This part closes the underside of a robot vacuum's half-round ABS bumper and keeps it on the robot while it slides back 4 mm in a collision. Datum: the bumper's centre and the floor. The bumper's lower edge is a ring face 22 mm up, between radii 163.5 and 164.8 mm. Inside it, a step 23.5 mm up reaches in to radius 162.2 mm. The bumper's top rim lies 0.25 mm over a ledge of the robot's top shell, which at rest reaches under it only from 45 degrees either side of straight ahead to the ends, and a leaf spring on the chassis pushes the bumper forward. The chassis rim's underside is 16.3 mm up. Two fixed guides, 4.3 mm thick, stand 20.5 mm ahead of the centre and 155 mm to each side; their 8.6 mm flanges have their upper faces at 13.55 mm. Two switch levers, 30 degrees either side of straight ahead, need a face to push them at heights of 20.1 to 23.3 mm. Their tips are 163.6 mm from the chassis' centre, which lies 3.5 mm behind the bumper's. The robot weighs 3.8 kg loaded, hits furniture at 0.3 m/s and crosses 12 mm sills. Yearly need: 50,000.

The part has to hang on the guides' flanges, join the bumper and push two switches, which an L-shaped half ring does in one moulding. The flat leg is 2.35 mm thick in the 2.75 mm between flange and chassis rim, so it slides with 0.4 mm of play. Its underside is at 13.7 mm, above the sill. The guides hold the half ring only near its ends, so the bumper's rim rests on the top shell's ledge. The nose reaches about 55 mm ahead of the ledge's foremost hold: with the play at the guides it sags about 0.5 mm at most, and the underside there stays at 13.2 mm.

Two slots, 8.4 x 4.6 mm, take the guides. Their length less the 4.3 mm guide gives the 4 mm stroke and a little play, and their ends are the stops.

The upright leg meets the bumper's edge at 22 mm. A thin lip carries on to 23.4 mm inside the bumper, which locates the two for welding and gives the switch levers a face over their full height while the bumper sits level. At rest that face is about 1.6 mm from them. When the nose sags, the lip drops up to 0.4 mm at the levers and ends at 23.0 mm, 0.3 mm short of their tops. It still meets 2.9 of their 3.2 mm, and the bumper's own wall above the step, 0.1 mm further in, meets their top edge, so they are still pushed. I use ABS because the bumper is ABS and the two must weld. Injection moulding forms the ring and slots together.

The part in CadQuery (millimetres):

```python
"""Bumper retainer."""

import cadquery as cq

BODY_R, SIDE_LEAN = 165, 0.054
SKIRT_Z = 18
FLANGE_Z = 16.3
SEAM_FRONT = 4.7
BUMPER_X, BUMPER_TRAVEL, BUMPER_Z, RETAINER_Z = -3.5, 4, 22, 13.7
GUIDE_X = -24
GUIDE_Y = 155
GUIDE_D = 4.3


def side_r(z):
    return BODY_R - (z - SKIRT_Z) * SIDE_LEAN


def behind_retainer():
    end = SEAM_FRONT - BUMPER_X + 0.4
    return (
        cq.Workplane("XZ")
        .polyline([(-7, RETAINER_Z), (end - 0.35, 15.1), (end + 0.2, 25), (220, 25), (220, 10), (-7, 10)])
        .close()
        .extrude(200, both=True)
    )


def make_bumper_retainer():
    retainer = (
        cq.Workplane("XZ")
        .polyline([(151, RETAINER_Z), (163.7, RETAINER_Z), (164.6, RETAINER_Z + 0.9), (side_r(BUMPER_Z), BUMPER_Z), (163.4, BUMPER_Z), (163.4, 23.4), (162.3, 23.4),
                   (162.1, FLANGE_Z - 0.25), (151, FLANGE_Z - 0.25)])
        .close()
        .revolve(190, (0, 0, 0), (0, 1, 0))
        .rotate((0, 0, 0), (0, 0, 1), 85)
    )
    # guide slots
    slots = (
        cq.Workplane("XY", origin=(0, 0, 12))
        .pushPoints([(GUIDE_X - BUMPER_X - BUMPER_TRAVEL / 2, y) for y in (-GUIDE_Y, GUIDE_Y)])
        .slot2D(GUIDE_D + 0.1 + BUMPER_TRAVEL, GUIDE_D + 0.3)
        .extrude(5)
    )
    return retainer.cut(behind_retainer()).cut(slots)


result = make_bumper_retainer()
```
